Needed: 600 pistons a year, each with its rod, to drive a gripper's linkage at up to 8 bar, where coolant mist can reach the rod. With the piston down on the end plate as height 0, the 24.97 mm bore runs from 3.0 mm up to a wall at 21 mm, below it the mouth is 25.6 mm wide, and air enters from the side at 1 to 2.4 mm and at 19.5 to 20.9 mm; the piston must travel 13.4 mm between plate and wall, and its 21 x 2 mm O-ring must stay in the bore and off both passages. The 8 mm rod runs through an O-ring and a bronze bush to a crosshead whose shoulder sits at 28.03 mm, with a 5.47 mm pilot 2 mm long and an M5 stud reaching 10.5 mm down; the joint is tightened to 1.5 N m from below, by turning the piston.

The wall at 21 mm less 13.4 mm of travel leaves a piston 7.6 mm high. Piston and rod are one piece, which saves a joint and a seal. Stainless 303 turns well and resists the mist. The rod and the seal groove are turned in one chucking, so they run true to each other.

The groove lies from 3.25 to 5.9 mm. Its seal therefore starts above the wide mouth and ends at 19.3 mm, just below the upper passage. A 21.6 mm groove floor squeezes the 2 mm cord by about 15 %.

Hubs of 14 mm, 0.5 mm proud on both faces, are the stops and leave the air a gap. The underside is stepped back to 23 mm to let air in.

The rod is 7.94 mm, ground, with a tapered end that spares its seal. It holds the pilot's socket and the thread. A 5 mm hexagon broached in the underside takes the key.

The part in CadQuery (millimetres):

```python
"""Piston."""

from math import acos, atan2, cos, degrees, hypot, radians, sin, sqrt, tan
import cadquery as cq

BREAK = 0.4  # chamfer on the piston's upper edge
LEAD = 0.3  # lead-in of holes and of the piston's lower edge
PIVOT_SPAN = 54.5
PIVOT_Z = 23.5
PIVOT_X = PIVOT_SPAN / 2
LEAN = 11.5  # the jaws' swing, from parallel until their upper ends are innermost
LEVER = 30.5  # pivot to jaw pin
JAW_PIN_X = PIVOT_X - LEVER * sin(radians(LEAN))
JAW_PIN_Z = PIVOT_Z + LEVER * cos(radians(LEAN))
LINK_L = 11.5
ROCKER_X = 12.75
ARM = 6.5
STROKE, OVER_CENTRE = 13.4, 0.25  # the piston's travel, and the part of it below the lower dead centre


def slope(x, z):
    return degrees(atan2(z, x))


def arm_angle(x, z):
    """The slope of a rocker's arm whose link reaches the pin at x, z on its clockwise side."""
    span = hypot(x - ROCKER_X, z - ROCKER_Z)
    return slope(x - ROCKER_X, z - ROCKER_Z) + degrees(acos((ARM**2 + span**2 - LINK_L**2) / (2 * ARM * span)))


def arm_end(angle):
    return ROCKER_X + ARM * cos(radians(angle)), ROCKER_Z + ARM * sin(radians(angle))


ROCKER_Z = PIVOT_Z + LEVER - sqrt((ARM + LINK_L) ** 2 - (PIVOT_X - ROCKER_X) ** 2)
ROCKER_ANGLE = arm_angle(JAW_PIN_X, JAW_PIN_Z)
TAIL_X, TAIL_Z = arm_end(ROCKER_ANGLE + 180)
KNEE_Z = TAIL_Z - OVER_CENTRE
BORE_D, BORE_H = 25, 23
SEAL_ANGLE = 20
SEAL_LEAD = 1
ROD_D = 8
SPIGOT_H = 2
STUD_D = 5
PILOT_D = 5.5
PILOT_LEAD = 0.2
HEAD_PIN_Z = 7
HEAD_Z = KNEE_Z - HEAD_PIN_Z
PISTON_Z = SPIGOT_H
PISTON_D, PISTON_H = BORE_D - 0.3, BORE_H - STROKE - PISTON_Z
HUB_D, HUB_H = 14, 0.5
SKIRT_D, SKIRT_H = 23, 2  # lets the air under the piston
RING_D, RING_Z, RING_W = 21.6, 3.25, 2.65  # seal groove
SOCKET_FLATS, SOCKET_DEPTH, SOCKET_DRILLED = 5, 3.5, 4.5  # for a hex key
ROD_TOP, ROD_PLAY = HEAD_Z - PISTON_Z, 0.06
ROD_NECK_D, ROD_NECK_W = 7.6, 0.8  # run-out for the grinding wheel
ROD_SOCKET_L, ROD_THREAD_L = 2.5, 12
PITCH = {2.5: 0.45, 3: 0.5, 5: 0.8}
DRILL_POINT = 140


def tap_drill(d):
    return round(d - PITCH[d], 2)


def drill_depth(d, thread):
    return thread + 3 * PITCH[d]


def point_length(d):
    return d / 2 / tan(radians(DRILL_POINT / 2))


def turned(outline):
    """A solid of revolution about Z from (radius, z) corners."""
    return cq.Workplane("XZ").polyline(outline).close().revolve(360, (0, 0, 0), (0, 1, 0))


def blind_thread(d, thread, sink=None):
    """The room of a blind tapped hole, from z = 0 down: countersink, thread, tap drill and its point."""
    sink, core, depth = sink or d + 2 * LEAD, tap_drill(d), drill_depth(d, thread)
    return turned([(0, 0), (sink / 2, 0), (d / 2, (d - sink) / 2), (d / 2, -thread), (core / 2, -thread), (core / 2, -depth), (0, -depth - point_length(core))])


def blind_drilled(d, depth):
    """The room of a drilled hole, from z = 0 down, with its lead-in and point."""
    return turned([(0, 0), (d / 2 + LEAD, 0), (d / 2, -LEAD), (d / 2, -depth), (0, -depth - point_length(d))])


def hex_socket(flats, depth):
    return cq.Workplane("XY").polygon(6, flats / cos(radians(30))).extrude(-depth)


r, rod, rim = PISTON_D / 2, (ROD_D - ROD_PLAY) / 2, PISTON_H - HUB_H
piston = turned([
    (0, 0), (HUB_D / 2, 0), (HUB_D / 2, HUB_H), (SKIRT_D / 2, HUB_H), (SKIRT_D / 2, SKIRT_H), (r - LEAD, SKIRT_H), (r, SKIRT_H + LEAD),
    (r, RING_Z), (RING_D / 2, RING_Z), (RING_D / 2, RING_Z + RING_W), (r, RING_Z + RING_W),
    (r, rim - BREAK), (r - BREAK, rim), (HUB_D / 2, rim), (HUB_D / 2, PISTON_H),
    (ROD_NECK_D / 2, PISTON_H), (ROD_NECK_D / 2, PISTON_H + ROD_NECK_W), (rod, PISTON_H + ROD_NECK_W),
    (rod, ROD_TOP - SEAL_LEAD), (rod - SEAL_LEAD * tan(radians(SEAL_ANGLE)), ROD_TOP), (0, ROD_TOP)])

# Thread and pilot's socket for the crosshead
piston = (
    piston
    .cut(blind_thread(STUD_D, ROD_THREAD_L, PILOT_D + 2 * PILOT_LEAD).translate((0, 0, ROD_TOP)))
    .cut(cq.Workplane("XY", origin=(0, 0, ROD_TOP)).circle(PILOT_D / 2).extrude(-ROD_SOCKET_L))
)

# Socket for the key
piston = (
    piston
    .cut(blind_drilled(SOCKET_FLATS, SOCKET_DRILLED).rotate((0, 0, 0), (1, 0, 0), 180))
    .cut(hex_socket(SOCKET_FLATS, SOCKET_DEPTH).rotate((0, 0, 0), (1, 0, 0), 180))
)

result = piston
```
